The nose of a small robot car rides on a loose 10 mm steel ball. This part passes the ball's load up into the body. Origin: the floor under the ball; y runs rearward, in mm.

- Body: two rib ends at z 21, x ±19.2 to 20.5, y −5 to 7. They take the load.
- Fixing: M3 screws come down at x ±9.5, y −20, through a sensor board whose underside is at z 19.4. The board covers y −52 to 11, within x ±13.7, and its lead ends reach down to z 18.2. At x 0, y −24 and −17.5 it has 2.1 holes, with 2.2 holes 1.6 deep in the body above, from z 21.
- Ball cup, below: top face z 15, bore 10.3, outside 12.8 with webs out to x ±12.3, pilot holes for 2 mm screws at x ±8.5.

A child's hand puts 50 N on the ball. It must keep turning freely in dust, without rollers. 10,000 a year.

Without rollers the ball has to slide on its seat, so the part is moulded in acetal, on which steel slips easily. A hollow post reaches down into the cup, centres it, and ends in a spherical seat for the ball.

Two wings carry the thrust out to the body's ribs, and a raised edge outside each seat keeps the rib from sliding off. The plate is 2 mm thick. Alone, 15 mm wide, it would see 25 N × 14.8 mm / 10 mm³ = 37 MPa at the post, so two beams stiffen it from below.

The M3 screws carry little of this load. They run into brass inserts in 8 mm bosses that meet the sensor board at z 19.4. Two pegs pass through the board into the body and line up all three. Cheeks 1.9 mm thick flank the cup and shield it from knocks.

The part in CadQuery (millimetres):

```python
"""Caster bracket. The origin is the floor under the ball, but STAY_Y, LIP_SCREWS, NOSE_PEGS and PLATE_Y count y from the body's front wall, CASTER_Y ahead of the ball."""

from math import radians, tan
import cadquery as cq

DRAFT = 0.6
SLOPE = tan(radians(DRAFT))
SIDES = (-1, 1)
TAPPING_HOLE = 2.2
INSERT_D = 4
INSERT_BOSS_D = 8
PCB = 1.6
RIM_Z = 21
STAY_X, STAY_Y, FIN_T = 19.2, (24, 36), 1.3  # where the nose ribs stand on the caster's wings; a deep rib's thickness at its tip
LIP_SCREWS = [(s * 9.5, 9) for s in SIDES]
NOSE_PEGS, NOSE_PEG_D, NOSE_PEG_DEPTH = [(0, 5), (0, 11.5)], 2, 1.6  # they locate caster and sensor board under the body
CASTER_Y, BALL_D = 29, 10
CUP_D = 12.6
CUP_BORE = 10.3
CUP_BOSS_X = 8.5
PLATE_Z, PLATE_T, PLATE_Y = 15, 2, (3, 38)
WING_X, BEAM_Y, BEAM_T, BEAM_Z = 22, 7.6, 1.8, (11.8, 10.6)
CHEEK_X, CHEEK_T, CHEEK_Z, CHEEK_R = 12.4, 1.9, 3, 4
LINE_Z = RIM_Z - PCB


def both_sides(half):
    """The corners of an outline that is symmetric about u = 0."""
    return half + [(-u, v) for u, v in reversed(half)]


def drafted_post(d, z0, z1, at=(0, 0)):
    """A round boss or core, d across at its free end z1, growing toward z0."""
    height = abs(z1 - z0)
    direction = cq.Vector(0, 0, 1 if z1 > z0 else -1)
    return cq.Workplane(obj=cq.Solid.makeCone(d / 2 + height * SLOPE, d / 2, height, cq.Vector(*at, z0), direction))


top, outer = PLATE_Z + PLATE_T, CHEEK_X + CHEEK_T
front, back = (y - CASTER_Y for y in PLATE_Y)
screws = [(x, y - CASTER_Y) for x, y in LIP_SCREWS]
lean = (PLATE_Z - CHEEK_Z) * SLOPE

cheek = [(front, top), (front, PLATE_Z - 1), (-CHEEK_R + 1, CHEEK_Z), (CHEEK_R, CHEEK_Z), (back, PLATE_Z - 1), (back, top)]
arch = [(outer, top), (outer, PLATE_Z), (outer - lean, CHEEK_Z), (CHEEK_X + lean, CHEEK_Z), (CHEEK_X, PLATE_Z)]
arches = (
    cq.Workplane("XZ")
    .polyline(both_sides(arch)).close()
    .extrude(2 * CASTER_Y, both=True)
    .faces("<Z").edges("|Y").fillet(0.7)
)
bracket = (
    cq.Workplane("YZ")
    .polyline(cheek).close()
    .extrude(outer + 1, both=True)
    .faces("<Z").edges("|X").fillet(CHEEK_R)
    .intersect(arches)
)

# two wings take the ball's load to the shell's nose ribs, and two beams stiffen the plate between them
near, far = (y - CASTER_Y for y in STAY_Y)
wings = (
    cq.Workplane("XY", origin=(0, (near - 1 + back) / 2, PLATE_Z))
    .rect(2 * WING_X, back - near + 1)
    .extrude(PLATE_T)
    .edges("|Z").fillet(1.5)
)
bracket = bracket.union(wings)
for s in SIDES:
    seat = [(STAY_X - 0.4, top), (STAY_X - 0.3, RIM_Z), (STAY_X + FIN_T + 0.15, RIM_Z), (WING_X - 0.9, RIM_Z + 1.2), (WING_X - 0.3, RIM_Z + 1.2), (WING_X - 0.2, top)]
    drafted = (
        cq.Workplane("XY", origin=(0, (near + far) / 2, top))
        .rect(4 * WING_X, far - near - 2)
        .extrude(RIM_Z, taper=DRAFT)
    )
    bracket = bracket.union(
        cq.Workplane("XZ")
        .polyline([(s * x, z) for x, z in seat]).close()
        .extrude(CASTER_Y, both=True)
        .intersect(drafted)
    )
for y, reach, flat, z in ((-BEAM_Y, CHEEK_X + 1, CHEEK_X + 1, BEAM_Z[0]), (BEAM_Y, WING_X - 2, CUP_D / 2, BEAM_Z[1])):
    drafted = (
        cq.Workplane("XY", origin=(0, y, PLATE_Z))
        .rect(4 * WING_X, BEAM_T)
        .extrude(z - PLATE_Z, taper=DRAFT)
    )
    bracket = bracket.union(
        cq.Workplane("XZ", origin=(0, y, 0))
        .polyline(both_sides([(reach, PLATE_Z), (flat, z)])).close()
        .extrude(BEAM_T, both=True)
        .intersect(drafted)
    )

# bosses under the sensor board, each with an insert, and pegs that pass through the board into the body
lips = cq.Workplane("XY", origin=(0, 0, top)).pushPoints(screws)
bracket = bracket.union(lips.circle(INSERT_BOSS_D / 2).extrude(LINE_Z - top))
bracket = bracket.cut(lips.circle(INSERT_D / 2).extrude(5, both=True))
for x, y in NOSE_PEGS:
    bracket = bracket.union(drafted_post(NOSE_PEG_D - 0.1, top, RIM_Z + NOSE_PEG_DEPTH - 0.2, (x, y - CASTER_Y)))
bracket = bracket.edges(">Z").chamfer(0.4)

# hollow post: it centres the cup, and the ball turns on its acetal seat
bracket = (
    bracket
    .union(drafted_post(CUP_BORE - 0.2, PLATE_Z, BALL_D - 0.6))
    .cut(drafted_post(6.6, top, BALL_D + 1.7))
    .cut(cq.Workplane("XY", origin=(0, 0, BALL_D / 2 - 0.1)).sphere(BALL_D / 2 + 0.1))
    .cut(
        cq.Workplane("XY", origin=(0, 0, PLATE_Z))
        .pushPoints([(s * CUP_BOSS_X, 0) for s in SIDES])
        .circle(TAPPING_HOLE / 2)
        .extrude(PLATE_T)
    )
)

result = bracket
```
